- Holds a small gear motor up against the roof of its channel in a wheel mounting, without fixing it rigidly: the motor has to follow the wheel's slight run-out.
- Datum: the flat plate that closes the channel.
- The motor's flat underside lies 3 mm above the plate when seated.
- The channel is 12.2 mm wide. Along the motor, 8 mm are free between the gearbox and the block's end.
- The motor weighs 12 g. In half the places the assembly hangs upside down, and this weight presses the motor against the roof; in the other half it pulls the motor away from the roof, and the cushion has to carry it.
- It has to stay on the plate while the block is lowered over it.
- 5 to 35 °C, dew, occasional ethanol.
- Four per vehicle, 600 a year.

A rigid packing would force the motor's shaft and the wheel onto two different axes. Soft closed-cell foam pushes without locating, and does not soak up dew.

The sheet is 4 mm thick in a 3 mm gap, so it is squeezed by a quarter. That keeps pressure on the motor whichever way up it hangs, and leaves it room to move.

The piece is 10 x 8 mm. It uses the free length fully, and leaves 1.1 mm at each side of the channel for the foam to bulge. Corners have a 1 mm radius. It is laser-cut from sheet, so no cutting die is needed, and glued to the plate before the block goes on.

The model, in CadQuery:

```python
"""Motor cushion."""

import cadquery as cq

CUSHION_L, CUSHION_W, CUSHION_T = 10, 8, 4

result = (
    cq.Workplane("XY")
    .box(CUSHION_L, CUSHION_W, CUSHION_T, centered=(True, True, False))
    .edges("|Z")
    .fillet(1)
)
```
